A 60 g tin robot wears a dish aerial in front of the dome on its head. This part carries the dish. Datum: the centre of the dome's flat top, on its outer face; Y forward, Z up.

- The dome is 0.2 mm sheet, flat over 4.2 mm inside and out. Its hole is 1.5 mm, with a notch to the left and right: 2.3 mm over both, 0.5 mm wide.
- The dish sits on an eyelet of 1.5 mm bore and 3.2 mm length, whose barrel is crimped on this part behind the dish. The eyelet's axis lies in the YZ plane and points forward, 12° above level. Its front end is at Y 6.9, Z 5.2.
- The dish must neither turn nor lift off.
- If the robot falls, 0.6 N may rest on the dish 12 mm to either side of the middle.
- Used indoors, in plain view.
- 50,000 a year.

One piece of wire can do the whole job: cold-heading steel C10C, 1.4 mm thick to pass both 1.5 mm holes, and nickel-plated. A head of 3.4 × 0.6 mm is formed first, while the wire is straight, and bears under the dome's flat.

The wire then bends once, through 78° at a radius of 4.6 mm, which leaves it 12° above level. The last 3.7 mm is straight, so the 3.2 mm eyelet sits wholly on straight wire and 0.4 mm shows in front.

The head keeps the wire from lifting off. Against turning and dropping into the dome, two lugs are staked down from the wire's flanks, into the dome's notches and over its top. This leaves the wire only 0.8 mm thick from side to side just above the dome. There the fall gives 0.6 × 12 = 7.2 N mm on a section modulus of about 0.13 mm³, or 55 MPa, which is low for this steel.

The part in CadQuery (millimetres):

```python
"""Antenna stem, drawn from the centre of the dome's top with Z up; forward is -Y here. Wire that is headed before it is bent. With the head on an anvil, two lugs are staked down from its flanks, into the dome's notches and over them."""

import math

import cadquery as cq

TIN = 0.2
STEM_D, STEM_R, STEM_BEND, STEM_REACH = 1.4, 4.6, 78, 3.7
STEM_HEAD, STEM_KEY = (3.4, 0.6), (2.2, 0.45)


def bend_point(angle):
    return (STEM_R * (math.cos(math.radians(angle)) - 1), STEM_R * math.sin(math.radians(angle)))


STEM_PATH = (
    cq.Workplane("YZ")
    .moveTo(0, 0)
    .threePointArc(bend_point(STEM_BEND / 2), bend_point(STEM_BEND))
    .polarLine(STEM_REACH, 90 + STEM_BEND)
)
STEM_TAIL = TIN + STEM_HEAD[1]

stem = cq.Workplane("XY").circle(STEM_D / 2).sweep(STEM_PATH)
head = (
    cq.Workplane("XY", origin=(0, 0, -STEM_TAIL))
    .circle(STEM_HEAD[0] / 2)
    .extrude(STEM_HEAD[1])
    .faces(">Z")
    .workplane()
    .circle(STEM_D / 2)
    .extrude(TIN)
)
key = cq.Workplane("XY").rect(*STEM_KEY).extrude(-TIN)
lugs = cq.Workplane("XY").rect(3.2, 0.9).extrude(0.35)
flanks = (
    cq.Workplane("XY", origin=(0, 0, 1))
    .pushPoints([(-STEM_D / 2, 0), (STEM_D / 2, 0)])
    .box(0.6, 2 * STEM_D, 1.2)
)

result = stem.union(head).union(key).union(lugs).cut(flanks)
```
